A tall column slides 340 mm back and forth on short guides at its foot. A beam on its head reaches to the rear and carries a strip that runs in a fixed guide, which keeps the column from swaying. 25 beams a year.

Datum: column's front (y = 0), head plate's top, beam's centre line (x = 0).
- The head plate supports the beam from y = 2 to 138, and is welded to it.
- Strip: 20 x 15 mm, y = 145 to 530, below the beam at x = -23. Six M6 screws at y = 210 to 510, 60 mm apart, go up into a tapped bar, 16 x 8 mm, inside the beam.
- A 12 mm switch rises 12 mm into the beam at x = -20, y = 24. Its lead turns inside and leaves downward at x = 18, y = 122 through a 12.5 mm grommet.
- Side load 150 N at the guide, up to 365 mm behind the head plate.
- Both ends are capped.

The beam has to be hollow, as the tapped bar, the switch and its lead all lie inside. A 70 x 60 mm tube with a 3 mm wall is 64 mm wide inside. That takes the bar on one side and the lead on the other, with height for the lead to bend over the switch.

Strength follows easily. 150 N at 365 mm gives 55 N m on 14,900 mm³, or 4 MPa, and the beam's own sideways bending is 0.02 mm.

The tube is sawn to 529 mm, which leaves 3 mm at each end for a cap. All holes are in the underside: six of 6.6 mm for the strip, one of 16 mm so that the switch passes freely, and one of 12.5 mm for the grommet. 304 stainless welds to the head plate and needs no paint.

CAD program (FreeCAD, mm):

```python
"""Top beam, without its caps.

The origin is the middle of the tube's front end, 3 behind the column's front and 30 above the head plate's top; x is the brief's, y points down and z to the rear.
The places of strip, switch and lead count from the column's front and from its middle, which lies at x = -70 from the beam's centre line.
"""

import FreeCAD as App
import Part
from FreeCAD import Vector

CLEAR = {3: 3.4, 4: 4.5, 5: 5.5, 6: 6.6, 8: 9, 10: 11}  # ISO 273 clearance holes
WALL = 3
COLUMN_W = 210
LIFT_STOP = (60, 24)
BEAM_W, BEAM_H, BEAM_L = 70, 60, 535
STRIP_X = 47
STRIP_SCREW_Y = [210 + 60 * k for k in range(6)]
REAR = Vector(0, 1, 0)


def tube_radius(wall):
    return wall + 1 if wall > 2 else wall


def rounded_bar(w, h, length, radius):
    bar = Part.makeBox(w, h, length, Vector(-w / 2, -h / 2, 0))
    corners = [e for e in bar.Edges if abs(e.Vertexes[0].Z - e.Vertexes[1].Z) > length / 2]
    return bar.makeFillet(radius, corners)


def box_section(w, h, wall, length):
    inner_w, inner_h = w - 2 * wall, h - 2 * wall
    if wall > 2:
        inside = rounded_bar(inner_w, inner_h, length, 1)
    else:
        inside = Part.makeBox(inner_w, inner_h, length, Vector(-inner_w / 2, -inner_h / 2, 0))
    return rounded_bar(w, h, length, tube_radius(wall)).cut(inside)


def hole(x, y, d):
    return Part.makeCylinder(d / 2, WALL + 1, Vector(x - BEAM_X, BEAM_H / 2, y - WALL), -REAR)


TOP_SWITCH, UPPER_LEAD = (LIFT_STOP[0] - 10, LIFT_STOP[1]), (88, 122)
BEAM_X = COLUMN_W / 2 - BEAM_W / 2

p = box_section(BEAM_W, BEAM_H, WALL, BEAM_L - 2 * WALL)
holes = [hole(STRIP_X, y, CLEAR[6]) for y in STRIP_SCREW_Y]
for (x, y), d in ((TOP_SWITCH, 16), (UPPER_LEAD, 12.5)):
    holes.append(hole(x, y, d))

result = p.cut(holes)
Part.show(result)
```
